This is the body of a conveyor roller for a 220 mm wide, 0.5 mm thick belt that creeps along at up to 10 mm/s. A rubber sleeve, made for a 30 mm diameter, is bonded over its full length. Each end takes a pressed-in aluminium plug with a spigot 27.05 mm in diameter and 11 mm long, whose flange must seat on the end face; the two flanges stand 222 mm apart. Belt tension loads the roller with about 60 N, spread over the belt's width, and the belt must stay flat. We need 200 a year, for dry indoor use.

The sleeve sets 30 mm outside and the flanges set 222 mm of length. That leaves the wall. I take drawn 6061-T6 tube with a 2 mm wall, so only the ends need turning.

As a beam the tube has a second moment of 17,300 mm⁴. Under 60 N spread over its length it sags 5 x 60 x 222³ / (384 x 69,000 x 17,300) = 0.007 mm, so the belt stays flat without a thicker wall.

Each end is bored to 27 mm, 12 mm deep. The spigot is 11 mm long, so the flange meets the end face before the spigot bottoms. The press fit is 0.05 mm. Even if the tube took all the stretch, that is 0.05 / 27 x 69,000 = 128 MPa, about half of the yield strength, in the 1.5 mm wall left there. A 0.4 mm chamfer starts the plug straight.

CAD program (FreeCAD, mm):

```python
"""Roller tube."""

import FreeCAD as App
import Part
from FreeCAD import Vector

LEAD_IN = 0.4  # chamfer at the mouth of a seat
ROLLER_D = 31
BELT_WIDTH = 220
LAGGING_T = 0.5
TUBE_D, TUBE_LENGTH, TUBE_WALL, TUBE_SEAT, TUBE_SEAT_DEPTH = ROLLER_D - 2 * LAGGING_T, BELT_WIDTH + 2, 2, 27, 12
Z = Vector(0, 0, 1)


def blind(d, depth, origin, z=Z):
    """A hole that only goes down from the origin, against z."""
    return Part.makeCylinder(d / 2, depth, origin, -z)


def lead_in(d, origin, z=Z):
    """Chamfers the mouth of a hole that goes down from the origin, against z."""
    return Part.makeCone(d / 2 + LEAD_IN, d / 2 - LEAD_IN, 2 * LEAD_IN, origin, -z)


bottom = Vector(0, 0, -TUBE_LENGTH / 2)
top = Vector(0, 0, TUBE_LENGTH / 2)

part = Part.makeCylinder(TUBE_D / 2, TUBE_LENGTH, bottom)
part = part.cut(Part.makeCylinder(TUBE_D / 2 - TUBE_WALL, TUBE_LENGTH, bottom))
for origin, z in ((top, Z), (bottom, -Z)):
    part = part.cut(blind(TUBE_SEAT, TUBE_SEAT_DEPTH, origin, z))
    part = part.cut(lead_in(TUBE_SEAT, origin, z))

result = part.removeSplitter()
Part.show(result)
```
